A cuff flap with hook tape needs something to close on at the thumb edge of a glove's back panel, without the hooks touching skin. In the cuff's cross-section the datum is the panel's crown, y to the thumb and z up. The stiff layer to which this piece is sewn has its underside at z = -2 and a radius of about 53 mm; the stitch block is 10 mm wide, centred at y = 13, and the panel ends near y = 24. The hooks' inner face stands upright at y = 31.5 down to about z = -35, then slopes in toward a wrist support whose edge is at y = 13. The hook tape is 30 mm wide, and the cuff's pitch along the arm is 35.5 mm. The joint holds about 50 N. Yearly need: 400, for daily wear and washing.

It is a tongue of loop pile, 1.5 mm thick and 34 mm wide. That leaves 2 mm on each side of the 30 mm hook tape, so a flap closed slightly askew still keeps its hooks on pile.

The root begins at y = 5 and follows the stiff layer's underside to the panel's edge. It is long enough for the whole stitch block, and the panel's edge seam catches it as well. From there it turns down over a 9 mm shoulder and runs along the hooks' face.

I carry it on round the slope and stop about 6 mm short of the support. A shorter patch would leave the lower hooks against the arm whenever the cuff is let out. The free end has 3 mm corners. It is cut flat from sheet and takes its bends on the arm.

The model, in CadQuery:

```python
"""Rear loop patch."""

import math
import cadquery as cq

CONE, APEX = 20, 132  # half angle; how far the apex lies behind the rear edge
PLY = 1
SUPPORT = [(0, -48.5), (114, -48.5, 14), (133, -39.5, 14), (163, -39.5)]  # its skin side: x, z, radius
SUPPORT_Y, SUPPORT_W, SUPPORT_T, POCKET_T = -3, 32, 3, 0.5
SPLINT_T = 3
SUPPORT_H = SUPPORT_T + SPLINT_T + POCKET_T
STRAP_W = 34
STRAP_T = 2
STRAP_FIRST = 20
STRAP_PITCH = 35.5
PATCH_T = 1.5
PATCH_CORNER = 3
HOOK_T = 1
FLAP_Z = SUPPORT[0][1] - SUPPORT_H - STRAP_T / 2
FLAP_FOOT, FLAP_HEEL_R, FLAP_KNEE_R = (SUPPORT_Y - SUPPORT_W / 2, FLAP_Z), 10, 10
# heel_y, side_y, knee_z, bend, tip
FLAPS = {"Rear": (18.5, 33.5, -35, (-10, 15), (30, 0)), "Centre": (17, 36.5, -39, (-10, 15), (35, 0)), "Front": (15.5, 43.5, -44, (-7.4, 7), (28, -1.2))}
ROOT_Y = 5  # the cuffs' roots end so far from the crown
# end_y, edge_y, side_y, shoulder_r: where it ends, where it leaves the panel, and how it turns down the arm's side
PATCHES = {name: (ROOT_Y, edge_y, FLAPS[name][1] - STRAP_T / 2 - HOOK_T - PATCH_T / 2, shoulder_r)
           for name, edge_y, shoulder_r in (("Rear", 21, 9), ("Centre", 26, 6), ("Front", 35, 3))}
TAN = math.tan(math.radians(CONE))


def heading(path, leg):
    (y0, z0), (y1, z1) = path[leg][:2], path[leg + 1][:2]
    return cq.Vector(y1 - y0, z1 - z0).normalized()


def spot(path, leg, along, left=0):
    """The point so far along a leg of a path (leg -2 is the last), and so far to its left."""
    way = heading(path, leg)
    return path[leg][0] + way.x * along - way.y * left, path[leg][1] + way.y * along + way.x * left


def from_tip(path, along, left=0):
    return spot(path, -2, math.dist(path[-2][:2], path[-1][:2]) + along, left)


def turn_at(path, k):
    """Degrees by which a path turns to the left at corner k."""
    a, b = heading(path, k - 1), heading(path, k)
    return math.degrees(math.atan2(a.cross(b).z, a.dot(b)))


def beside(path, left):
    """The path that runs parallel to this one."""
    corners = [(*spot(path, k, left * math.tan(math.radians(turn_at(path, k) / 2)), left), path[k][2] - math.copysign(1, turn_at(path, k)) * left)
               for k in range(1, len(path) - 1)]
    return [spot(path, 0, 0, left), *corners, from_tip(path, 0, left)]


def strap_x(name):
    return STRAP_FIRST + STRAP_PITCH * list(FLAPS).index(name)


def tangent(path, k):
    """How far before and after corner k its bend begins and ends."""
    return path[k][2] * math.tan(math.radians(abs(turn_at(path, k)) / 2))


def flap_path(name):
    """Across the underside of the support, round its heel and knee, and up the thumb side to its tip."""
    heel_y, side_y, knee_z, bend, tip = FLAPS[name]
    return [FLAP_FOOT, (heel_y, FLAP_Z, FLAP_HEEL_R), (side_y, knee_z, FLAP_KNEE_R), (side_y, *bend), tip]


def root_path(name, root, thickness):
    """From a root's end along the underside of stiffener and facing, and on to its shoulder.
    It is drawn on the panel's section at the strap's middle"""
    end_y, edge_y, side_y, shoulder_r = root
    crown_r = (strap_x(name) + APEX) * TAN
    r = crown_r - 2 * PLY - thickness / 2
    first, last = (math.asin(y / r) for y in (end_y + math.copysign(thickness, end_y), edge_y))

    def on_tangent(angle, y):
        return y, (r - y * math.sin(angle)) / math.cos(angle) - crown_r

    corner_y = r * math.sin((first + last) / 2) / math.cos((last - first) / 2)
    return [on_tangent(first, end_y), (*on_tangent(first, corner_y), r), (*on_tangent(last, side_y), shoulder_r)]


def patch_path(name):
    """A tongue of loop pile from its root, down the thumb side and nearly to the support; it keeps the hooks off the skin."""
    pile = beside(flap_path(name), STRAP_T / 2 + HOOK_T + PATCH_T / 2)
    return [*root_path(name, PATCHES[name], PATCH_T), pile[2], spot(pile, 1, tangent(pile, 1))]


name = "Rear"
path = patch_path(name)
thickness = PATCH_T
width = STRAP_W
corner = PATCH_CORNER

sides = [beside(path, side * thickness / 2) for side in (1, -1)]
outline = cq.Workplane("YZ").moveTo(*sides[1][0])
for side in (sides[0], sides[1][::-1]):
    outline = outline.lineTo(*side[0])
    for k in range(1, len(side) - 1):
        bend = tangent(side, k)
        leg = math.dist(side[k - 1][:2], side[k][:2])
        outline = outline.lineTo(*spot(side, k - 1, leg - bend)).tangentArcPoint(spot(side, k, bend), relative=False)
    outline = outline.lineTo(*side[-1])
strip = outline.close().extrude(width / 2, both=True)

end_corners = [cq.selectors.NearestToPointSelector((x, *path[-1][:2])) for x in (width / 2, -width / 2)]
result = strip.edges(end_corners[0] + end_corners[1]).fillet(corner)
```
